Three small screw drives in a drone's sphere dropper use the same nut, fifteen a year in all.

- It runs on a stainless M6 × 1 screw and pulls with up to 80 N, for short strokes, with little grease.
- In two drives it slides sideways into a printed plastic pocket, 12.4 mm wide and 10.4 mm high, with 6.4 mm slots running on above and below for another 4.8 mm.
- In the third it pulls a plastic lever. The lever's fork is 11 mm high inside, with a 6.4 mm slot in each lip. There the nut must turn through 10° about an axis square to the screw, and slide a little along the slots.
- It must never turn with the screw.

The lever decides the shape. A plain nut would jam as the lever swings, so this one is a barrel with a round trunnion at each end, and the thread runs across it. The trunnions turn in the lever's slots; in the other two drives the same shape simply sits in its pocket.

Free-cutting brass runs well on stainless steel with little grease. The barrel is 12 mm across and 10 mm high, 0.4 mm under the pocket both ways. That gives at least ten turns of thread and leaves 2 mm of brass above and below it. The trunnions are 6 mm across and 4 mm long; with some 3 mm of each in its lip, 80 N presses on the plastic with about 2 MPa.

Each trunnion is turned in its own set-up. The cross thread is then cut in a jig, which holds it square to the trunnions.

The model, in build123d:

```python
"""Lead nut. Trunnions along z, thread along y."""

from build123d import *

LEAD_D = 6
NUT_D, NUT_H, TRUNNION_D, TRUNNION_L = 12, 10, 6, 4
BOTTOM = (Align.CENTER, Align.CENTER, Align.MIN)
CUT = Mode.SUBTRACT


def outline(points, mode=Mode.ADD):
    """In the open sketch, the polygon through the points."""
    area = sum(a[0] * b[1] - a[1] * b[0] for a, b in zip(points, [*points[1:], points[0]]))
    Polygon(*(points if area > 0 else points[::-1]), align=None, mode=mode)


def bore(at, along, d, depth):
    """In the open part, a round hole."""
    with Locations(Plane(at, z_dir=along)):
        Cylinder(d / 2, depth, align=BOTTOM, mode=CUT)


def turned(points):
    """A half section (radius, z), to be revolved about z."""
    with BuildSketch(Plane.XZ) as half:
        outline(points)
    return half.sketch


r, end = TRUNNION_D / 2, NUT_H / 2 + TRUNNION_L
half = [(NUT_D / 2, NUT_H / 2), (r, NUT_H / 2), (r, end - 0.4), (r - 0.4, end), (0, end)]
with BuildPart() as nut:
    revolve(turned(half + [(x, -z) for x, z in half[::-1]]))
    bore((0, -NUT_D, 0), (0, 1, 0), LEAD_D, 2 * NUT_D)

result = nut.part
```
